Cleaners lift two polypropylene tanks out of a scrubbing robot, and each needs a bar to hold. The bar is the same for both, so 6,000 a year.

Each tank is 126 mm across outside its long walls. At the middle of each long wall is a flat ledge, about 22 mm wide, that reaches from the wall's inner face (3.4 mm from the outside) to 21 mm in. Both ledges lie in one plane, which is the datum. With the lid on, the lid's underside is 12 mm above it, so the bar must stay below that.

A full tank weighs up to 6 kg. Count on 120 N at the middle of the bar when someone jerks it. The bar stays on the tank for life and gets wet with dirty water and detergent, so it must rinse clean.

Because the tanks are PP, a PP bar can be welded to their ledges on a hot plate. No screw then pierces a tank.

The bar is a trough, open upward, 117 mm long, 20 mm wide and 10 mm high, with 3 mm walls. It clears the lid by 2 mm and the tank's walls by about 1 mm at each end. A trough keeps the wall even for moulding, and 2° of draft frees it without slides. It can be rinsed from above, but its ends are closed: with an unbroken floor it keeps about 11 ml of dirty water while the tank stands upright, and misses the need to rinse clean. So its floor has two 6 mm holes on the middle line, one 25 mm from each end, through which it runs empty into the tank, down to a wet film. There they lie clear of the ledges and of the highest bending, and plain pins in the mould form them.

Between the ledges 84 mm are free. With 120 N in the middle the moment is 120 × 84 / 4 = 2,520 N mm. The section's 770 mm⁴ and 6.2 mm to the upper edge give 20 MPa, under PP's yield of about 30. The drain holes lie 8.5 mm in from the ledges. If the ledges hold the bar's ends stiffly, the moment there is 120 × 84 / 8 − 60 × 8.5 = 750 N mm. The section left beside a hole has 640 mm⁴ and 4.3 mm to the lower edge, which gives 5 MPa, and up to three times that, 15 MPa, at the hole's rim.

The lower edges are rounded to 4 mm for the fingers. That leaves a flat of 11.6 × 12.3 mm, about 140 mm², on each ledge, so the weld carries 60 / 140 = 0.43 MPa on average. Lifting also peels it at the ledge's inner edge. If the ledges hold the bar's ends quite stiffly, the moment on each weld is 120 × 84 / 8 + 60 × 6.15 = 1,630 N mm. Over 11.6 × 12.3² / 6 = 292 mm³ that adds 5.6 MPa, which makes 6 MPa in all. A sound hot-plate weld keeps at least 80% of PP's strength, about 24 MPa, so it holds.

CAD program (CadQuery, mm):

```python
"""Tank grip."""

import cadquery as cq

WALL = 3  # sides, ends and floor
DRAIN_D, DRAIN_IN = 6, 25  # drain holes in the floor: diameter, and distance from each end

TANK_GRIP = (20, 10)
WASTE_TANK = (20, 146)  # y of the long walls

span = WASTE_TANK[1] - WASTE_TANK[0]
length = span - 2 * 4.5


def grip_form(inset):
    """From the middle of one long wall across to the other, on z = 0."""
    wide, high = TANK_GRIP
    outline = (
        cq.Sketch()
        .rect(wide - 2 * inset, length - 2 * inset)
        .vertices()
        .fillet(5 - inset)
    )
    return (
        cq.Workplane("YX", origin=(span / 2, 0, high))
        .placeSketch(outline)
        .extrude(high - inset, taper=2)
        .faces("<Z")
        .edges()
        .fillet(4 - inset)
    )


# the trough drains into the tank
drains = (
    cq.Workplane("XY", origin=(span / 2, 0, -1))
    .rarray(length - 2 * DRAIN_IN, 1, 2, 1)
    .circle(DRAIN_D / 2)
    .extrude(WALL + 2)
)

result = grip_form(0).cut(grip_form(WALL)).cut(drains)
```
